This is the rear wall of an RF generator's sheet-metal case, and its air inlet. Heights are from the case floor, widths from its middle, depths from the panel's rear face.

- Two fans end at depth 18.5 mm, centred 112 mm left and right at height 76. Each has a 115.6 mm bore and a 54 mm hub.
- No air opening may reach 5 mm.
- Covers lie at heights 2 and 150. Each is held by five M4 screws, 77.5 mm apart and 7.5 mm deep.
- Side walls have their inner faces at 221 mm. Three M3 screws come through each, at heights 16, 76 and 136, 9 mm deep. The walls are 1.5 mm thick and end 1.5 mm deep, as do their flanges, which lie against the covers from 206.5 mm outward.
- A stay on the tool takes four M5 screws from behind, at 213 mm left and right, heights 37 and 98.
- Seams must conduct, to hold in 60 MHz.
- 400 a year, without dedicated dies.

Sheet that is turret punched and bent needs no dies of its own. I use 1.5 mm 5052, which bends well and stays bare so that the seams conduct.

Each fan gets a field of 30 x 24 staggered holes of 4 mm. That is 720 × 12.57 = 9,050 mm² open, more than the 8,200 mm² between the fan's bore and hub, so the panel is not the narrowest place. Pitches of 5.7 and 4.7 mm leave at least 1.5 mm of metal between holes, one sheet thickness.

Flanges at top and bottom lie against the covers, and an ear at each side lies inside the wall. They carry the M4 and M3 threads as clinch nuts, since 1.5 mm of aluminium is too thin to tap. Four M5 clinch nuts in the web take the stay. The M4 and M5 nut holes end 3.3 mm from the inner face of the sheet bent up beside them, 1.2 mm short of the usual two thicknesses plus the bend radius, and bending would pull them out of round if they were punched to size. So I have them punched as 3 and 4 mm pilot holes, which keep 4.5 mm, and drilled and reamed to 5.4 and 6.4 mm after bending, before the nuts go in. That adds 14 holes to drill and ream on each panel, but no die. The corners are notched with 3 mm reliefs to keep the bends from tearing.

The part in CadQuery (millimetres):

```python
"""Vent panel. x is the width from the case's middle and z the height from its floor; y runs to the rear, and the panel's rear face lies at y = DEPTH."""

import cadquery as cq

CLINCH = {3: (4.2, 6.3, 1.5), 4: (5.4, 7.9, 2), 5: (6.4, 8.7, 2)}  # shank, body, height

WIDTH, DEPTH, HEIGHT = 445, 425, 152
T, COVER_T, FLANGE, RELIEF = 1.5, 2, 16, 3  # bend radius = thickness
SIDE, INNER, RIM_Z = WIDTH / 2, WIDTH / 2 - T, HEIGHT - COVER_T
END_FLANGE = WIDTH - 2 * FLANGE - 1  # length of the flanges between those of the walls
END_INSET = 7.5
ROW_X = [77.5 * k for k in range(-2, 3)]
VENT_EAR = 416
EAR_Z, EAR_H = (16, 76, 136), 132
MOUNT_Z, MOUNT_X = (37, 98), 213
VENT_X, VENT_D, VENT_PITCH, VENT_COUNT = 112, 4, (5.7, 4.7), (30, 24)


def block(x, y, z):
    """A box between two values on each axis."""
    middle = tuple(sum(span) / 2 for span in (x, y, z))
    return cq.Workplane(origin=middle).box(*[abs(b - a) for a, b in (x, y, z)])


def holes(plane, origin, points, d, depth, both=False):
    return (
        cq.Workplane(plane, origin=origin)
        .pushPoints(points)
        .circle(d / 2)
        .extrude(depth, combine=False, both=both)
    )


def notch_panel(panel):
    """Frees an end panel's corners for the walls' flanges and its sides for the ears, with bend reliefs."""
    web = (DEPTH - T, DEPTH)
    for s in (-1, 1):
        end = s * END_FLANGE / 2
        for z, down in ((RIM_Z, -1), (COVER_T, 1)):
            rise = (z, z + down * (2 * T + 1))
            panel = panel.cut(block((end, s * SIDE), (DEPTH - FLANGE, DEPTH), rise))
            panel = panel.union(block((end + s * RELIEF, s * SIDE), web, rise))
        edge = s * (INNER - 2 * T - 1)
        ear = (HEIGHT / 2 - EAR_H / 2 - RELIEF, HEIGHT / 2 + EAR_H / 2 + RELIEF)
        panel = panel.cut(block((edge, s * SIDE), web, ear))
    return panel


def vent_points():
    """Two fields of staggered holes."""
    (across, high), (dx, dz) = VENT_COUNT, VENT_PITCH
    return [
        (x + dx * (i + j % 2 / 2 - across / 2 + 0.25), HEIGHT / 2 + dz * (j + 0.5 - high / 2))
        for x in (-VENT_X, VENT_X)
        for j in range(high)
        for i in range(across)
    ]


middle = (0, DEPTH - FLANGE / 2, HEIGHT / 2)

# web with top and bottom flanges
panel = (
    cq.Workplane(origin=middle)
    .box(WIDTH, FLANGE, RIM_Z - COVER_T)
    .edges("|X and >Y")
    .fillet(2 * T)
    .faces("<Y or <X or >X")
    .shell(-T)
)
panel = notch_panel(panel)

# side ears
ears = (
    cq.Workplane(origin=middle)
    .box(2 * INNER, FLANGE, EAR_H)
    .edges("|Z and >Y")
    .fillet(2 * T)
    .faces("<Y or <Z or >Z")
    .shell(-T)
)
panel = panel.union(ears)

# clinch nut holes in the ears, the flanges and the web, at their finished size
# (M4 and M5: punch 3 and 4 mm pilots, drill and ream after bending)
web = (0, DEPTH, 0)
panel = (
    panel
    .cut(holes("YZ", (0, 0, 0), [(VENT_EAR, z) for z in EAR_Z], CLINCH[3][0], SIDE, both=True))
    .cut(holes("XY", (0, 0, 0), [(x, DEPTH - END_INSET) for x in ROW_X], CLINCH[4][0], HEIGHT))
    .cut(holes("XZ", web, [(x, z) for x in (-MOUNT_X, MOUNT_X) for z in MOUNT_Z], CLINCH[5][0], T))
)

# vents
result = panel.cut(holes("XZ", web, vent_points(), VENT_D, T))
```
